Drive button for a toy's hand control: it pushes a spring leaf down while a thumb is on it. Heights are from the underside of the guide in the box's roof.

- Guide: bore 6.5 at its mouth, 6.4 at the top, 4.5 long, ending at the box's top face. The button goes in from below and must not come out.
- Below the guide there is room 9.7 across, down to -5.6.
- Leaf: its upper face slopes at 3 degrees, lies at -8.19 under the button's axis at rest, and reaches at least 1.2 mm to every side.
- A live rail beside the leaf rises to -7.1, 1.7 mm from the axis at its nearest.
- Travel: 0.85 down to contact; 0.3 of free play upward.
- About 2.3 N from a child's thumb.
- It may turn in its guide. 100,000 a year.

Since the button may turn, everything that touches the leaf has to work at any angle. The plunger is 1.8 x 1.3 mm, so its corners swing at 1.1 mm radius: with the button upright, always on the leaf, and 0.6 mm clear of the rail. A thumb on the cap's rim can lean the button about 4 degrees in its guide, which moves the plunger 0.7 mm at the rail's height. It still bears on the leaf, but a corner may then rub the rail's edge; ABS insulates, so nothing is shorted.

The rest is a stepped cup in ABS. The cap is 6.2 mm across, loose by 0.15 mm a side at the mouth, and stands 2.5 mm above the box, so 1.65 mm still shows when it is pressed. A skirt 8.4 mm across forms the shoulder that keeps it in, 0.3 mm below the guide at rest.

The side walls are 1 mm thick, to cool quickly and evenly. A web across the inside carries the thumb's force straight from the cap to the plunger. At 1.4 to 1.5 mm it is thicker than the walls and the top that it joins, so sink marks will show across the dish and down two sides of the cap; they cost looks, not function. The top is dished by 0.8 mm, so that a thumb finds it. All faces draft from the skirt's edge, where the mould parts out of sight.

The model, in CadQuery:

```python
"""Button. The skirt stands on z = 0, at rest 4 mm below the guide's underside; a web inside it ends in the plunger, which rests on the leaf.

BUTTON_TOP, GUIDE_Z, SKIRT_Z and SWITCH_Z are heights above the box's underside; the guide's underside is at GUIDE_Z.
"""

import cadquery as cq
from math import radians, tan

RIB_DRAFT = 0.5
BUTTON_Y = 7.5
BUTTON_D = 6.2
BUTTON_TOP = 24
BUTTON_DISH = 0.8
BUTTON_EDGE = 0.5
GUIDE_Z = 17
SKIRT_D = 8.4
SKIRT_Z = 13
BUTTON_WALL = 1
WEB_T, PLUNGER_W = 1.5, 1.8
SWITCH_Z = 7.6
LEAF_T = 0.35
LEAF_SCREW = (1, -11.2)
LEAF_ROOT = 2.2
LEAF_SET = 3
BUTTON_FREE = 0.3


def leaf_top(y):
    """The height of the leaf's upper face at rest, above the box's underside; y grows toward the leaf's tip, and the button's axis is at BUTTON_Y."""
    return SWITCH_Z + LEAF_T + (y - LEAF_SCREW[1] - LEAF_ROOT) * tan(radians(LEAF_SET))


PLUNGER_L = SKIRT_Z - leaf_top(BUTTON_Y + WEB_T / 2)

shoulder, top = GUIDE_Z - BUTTON_FREE - SKIRT_Z, BUTTON_TOP - SKIRT_Z
lean = tan(radians(RIB_DRAFT))
cap_r, skirt_r, step, roof = BUTTON_D / 2, SKIRT_D / 2, shoulder - BUTTON_WALL, top - BUTTON_DISH - BUTTON_WALL
rim = cap_r - (top - shoulder) * lean
button = (
    cq.Workplane("XZ")
    .polyline([(0, top), (0, roof), (rim - BUTTON_WALL, roof), (cap_r - BUTTON_WALL, step), (skirt_r - BUTTON_WALL - step * lean, step), (skirt_r - BUTTON_WALL, 0),
               (skirt_r, 0), (skirt_r - shoulder * lean, shoulder), (cap_r, shoulder), (rim, top)])
    .close()
    .revolve(360, (0, 0, 0), (0, 1, 0))
    .faces(">Z").edges().fillet(BUTTON_EDGE)
)

# The dish meets the flat top 2 * BUTTON_EDGE inside the rim.
dish_r = ((rim - 2 * BUTTON_EDGE) ** 2 + BUTTON_DISH ** 2) / (2 * BUTTON_DISH)
button = button.cut(cq.Workplane("XY", origin=(0, 0, top - BUTTON_DISH + dish_r)).sphere(dish_r))

for z, width, depth in ((roof, BUTTON_D - BUTTON_WALL, roof - step), (step, SKIRT_D - BUTTON_WALL, step), (0, PLUNGER_W, PLUNGER_L)):
    web = (
        cq.Workplane("XY", origin=(0, 0, z))
        .workplane(invert=True)
        .rect(width, WEB_T - 2 * (roof - z) * lean)
        .extrude(depth, taper=RIB_DRAFT)
    )
    button = button.union(web)

result = button
```
